This level plate closes the frame of a delivery robot's base and carries the upper body on four posts, each pressing or pulling with up to 400 N. From the robot's middle (x right, y rear, mm) it rests on M8 spacers at (±140, ±108) and (±182, ±190); the posts' M8 studs stand at (±135, ±160), a lidar with M3 threads at (±30, ±30) and its lead at (16, -10), cable grommets 25 across at (0, 162.5) and (0, 193.5), strut lugs with M5 screws from below at (±101, -165) and (±101, -185), a switch bracket with M4 screws at (138, 220) and (162, 220), and M4 screws for lid and cover brackets at (±198, ±115), (±128, -210) and (±100, 230). Bracket flanges limit it to x ±210 and y from -222 to 242, the rear cover to x ±187 behind y = 222, and 2,000 are needed a year.

Everything here is a hole in one plane, so a flat laser-cut plate is enough, tapped afterwards in a jig. Aluminium keeps weight down high in the base.

Thickness follows from the posts. Each stands 52 mm from its nearest spacer. Taken as a cantilever 80 mm wide, 400 × 52 = 20.8 N m over 333 mm³ gives 62 MPa in a 5 mm plate; 6061-T6 yields near 275. Five millimetres also holds M5 and M4 threads directly, so the lugs, lid and brackets need no nuts.

The outline is 414 mm wide over its middle and runs from y = -219 to 239, which leaves 3 mm to the bracket flanges. The corners are cut back to 350 mm at the ends, so the rear ones pass inside the cover. Stud holes are 8.4 mm, closer than the spacers' 9 mm, so the posts set the upper body's place. The lidar's lead and the duct share one grommet size.

The model, in OpenSCAD:

```openscad
// Top plate.

$fn = 96;

CLEAR_3 = 3.4;  // clearance holes
CLEAR_8 = 9;
MAIN_SWITCH = [-150, 170];
DUCT_Y = 178;
DUCT_PITCH = 31;
GROMMET_D = 25;  // its bore of 20 passes a finished lead with its USB, RJ45 or JST plug
FRAME_FRONT = -219;
FRAME_REAR = 239;
CASTOR_Y = 175;
SPACER_AT = [[140, 108], [182, 190]];
PLATE_T = 5;
PLATE_X = 207;
PLATE_CORNER = [190, 175];
BRACKET_HOLE = 14;
SIDE_FIX_Y = 115;
SIDE_FIX_HIGH = 212;
FASCIA_FIX_Y = -224;
FASCIA_FIX_HIGH = 128;
REAR_FIX_Y = 244;
REAR_FIX_HIGH = 100;
TRACK = 360;
AXLE_SHOULDER = 48;
LEVER_W = 40;
LEVER_X = TRACK / 2 - AXLE_SHOULDER - LEVER_W / 2;
STRUT_LUG = [12, 32, 18];
STRUT_SCREWS = 20;
STRUT_EYE_W = 10;
ISOLATOR_Y = 242;
ISOLATOR_SCREWS = [24, 22];
LIDAR_SCREWS = 60;
LIDAR_LEAD = [16, -10];
POST_X = 135;
POST_Y = 160;
STUD_HOLE = 8.4;

// The four corners of a hole pattern.
function grid(size) = [for (i = [-1, 1], j = [-1, 1]) [i * size.x / 2, j * size.y / 2]];

// The same places on the right and on the left.
function mirrored(places) = [for (s = [1, -1], p = places) [s * p.x, p.y]];

SPACERS = [for (at = SPACER_AT, p = grid(2 * at)) p];
POSTS = grid([2 * POST_X, 2 * POST_Y]);
ISOLATOR_HOLES = [for (s = [-1, 1]) [MAIN_SWITCH.x + s * ISOLATOR_SCREWS.x / 2, ISOLATOR_Y - ISOLATOR_SCREWS.y]];
RELEASE_HOLES = [for (p = ISOLATOR_HOLES) [-p.x, p.y]];
STRUT_LUG_X = LEVER_X - (STRUT_EYE_W + STRUT_LUG.x) / 2;
STRUT_HOLES = mirrored([for (s = [-1, 1]) [STRUT_LUG_X, s * STRUT_SCREWS / 2 - CASTOR_Y]]);
DUCT_HOLES = [[0, DUCT_Y - DUCT_PITCH / 2], [0, DUCT_Y + DUCT_PITCH / 2]];

// Where the cover brackets are screwed to the plate: sides, fascia and rear.
LID_WELLS = mirrored([
    [SIDE_FIX_HIGH - BRACKET_HOLE, -SIDE_FIX_Y],
    [SIDE_FIX_HIGH - BRACKET_HOLE, SIDE_FIX_Y],
    [FASCIA_FIX_HIGH, FASCIA_FIX_Y + BRACKET_HOLE],
    [REAR_FIX_HIGH, REAR_FIX_Y - BRACKET_HOLE]
]);

module outline() {
    corner_y = PLATE_CORNER[0];
    end_x = PLATE_CORNER[1];
    right = [[end_x, FRAME_FRONT], [PLATE_X, -corner_y], [PLATE_X, corner_y], [end_x, FRAME_REAR]];
    offset(r = 10) offset(delta = -10)
        polygon(concat(right, [for (i = [3:-1:0]) [-right[i].x, right[i].y]]));
}

module holes(places, d) {
    for (p = places) translate(p) circle(d = d);
}

linear_extrude(PLATE_T)
    difference() {
        outline();
        holes(SPACERS, CLEAR_8);
        holes(POSTS, STUD_HOLE);
        holes(concat(DUCT_HOLES, [LIDAR_LEAD]), GROMMET_D);
        holes(grid([LIDAR_SCREWS, LIDAR_SCREWS]), CLEAR_3);
        holes(STRUT_HOLES, 5);  // M5
        holes(concat(LID_WELLS, RELEASE_HOLES), 4);  // M4
    }
```
